Datum: centre of the round end of a robot's wrist casting; x points to the tool.

- The part seals a removable plastic cover on that casting against dust and splashes.
- Casting's rim: radius 55 mm, sides narrowing from 50 mm off the x axis at x = 23 to 48 at x = 63, end corners of radius 9. From x = 18 to the tool end it is 5.5 mm wide, with bosses of radius 5 at the two screws there. Round the rest it is a flat land, 19 mm wide.
- The cover's edge lies 0.8 mm further in. It is 2.5 mm wide, and widens to a radius of 5.4 round each screw.
- Five screws with 4 mm shoulders, at (-49, 0), (0, ±49) and (56, ±40). They hold the cover 1 mm off the casting.
- The cover has a moulding stub under its edge at (-54, 0), right outside a screw. Nothing may press on it.
- It is replaced when torn, so it should cost cents. 600 a year for new robots.

Foam suits a 1 mm gap between a casting and a moulding: 1.5 mm sheet, squeezed by a third, fills what the two rims leave. Closed cells keep splashes from soaking through.

The band is 4.7 mm wide, from the cover's edge to the inside of the casting's 5.5 mm wall, and swells round the five screws. On the wide land it keeps that width, as the cover's edge is narrower still. The 4 mm holes fit the screws' shoulders and locate it.

The moulding stub is the one difficulty. It stands just outside the screw at x = -49, where a separate notch would leave a sliver of foam between itself and the hole. So I open that hole to the edge with a slot 4 mm wide. The seal passes on the inner side of the screw, where the cover presses about 3 mm of foam on the land.

One steel-rule die cuts outline, holes and slot together from sheet, which keeps the price down.

CAD program (CadQuery, mm):

```python
"""Wrist gasket."""

import math
import cadquery as cq

CORE_RADIUS = 3
HEAD, NECK, FLARE, BLEND, LENGTH, CORNER = 55, 50, 48, 40, 63, 9
SCREW, ANGLES, SPOTS = 3, (90, 180), [(56, 40)]
WALL = 5.5
COVER_INSET = 0.8
GASKET = 1.5
SHOULDER = 4  # diameter of the cover screws' shoulders


def polar(radius, angle):
    return radius * math.cos(math.radians(angle)), radius * math.sin(math.radians(angle))


def both_sides(spots):
    """The spots and their mirror images across the x axis."""
    return [(x, side * y) for x, y in spots for side in (1, -1) if side > 0 or abs(y) > 0.01]


def keyhole(inset=0):
    """The plan of a tub and its cover, as thick as the gasket."""
    r, start = HEAD - inset, math.sqrt(HEAD ** 2 - NECK ** 2)
    root = NECK - (FLARE - NECK) * start / (LENGTH - start) - inset
    neck = (
        cq.Workplane("XY")
        .polyline([(0, -root), (LENGTH - inset, inset - FLARE), (LENGTH - inset, FLARE - inset), (0, root)])
        .close()
        .extrude(GASKET)
    )
    return (
        cq.Workplane("XY")
        .circle(r)
        .extrude(GASKET)
        .union(neck)
        .edges("|Z").edges("<X").fillet(BLEND + inset)
        .edges("|Z").edges(">X").fillet(max(CORNER - inset, 3))
    )


screw_circle = HEAD - SCREW - 3
cover_screws = both_sides([polar(screw_circle, angle) for angle in ANGLES] + SPOTS)

# The inside of a tub, round the bosses of the cover's screws
bosses = cq.Workplane("XY").pushPoints(cover_screws).circle(SCREW + 2).extrude(GASKET)
inside = (
    keyhole(WALL)
    .cut(bosses)
    .faces(">Z")
    .wires()
    .toPending()
    .offset2D(-CORE_RADIUS)
    .offset2D(CORE_RADIUS)
    .extrude(-GASKET, combine=False)
)

holes = cq.Workplane("XY").pushPoints(cover_screws).circle(SHOULDER / 2).extrude(GASKET)

# It is notched under the cover's gate, so that the vestige stands free; the notch runs into the hole of the screw there
notch = (
    cq.Workplane("XY")
    .center(-screw_circle - SHOULDER, 0)
    .rect(2 * SHOULDER, SHOULDER)
    .extrude(GASKET)
)

result = keyhole(COVER_INSET).cut(inside).cut(holes).cut(notch)
```
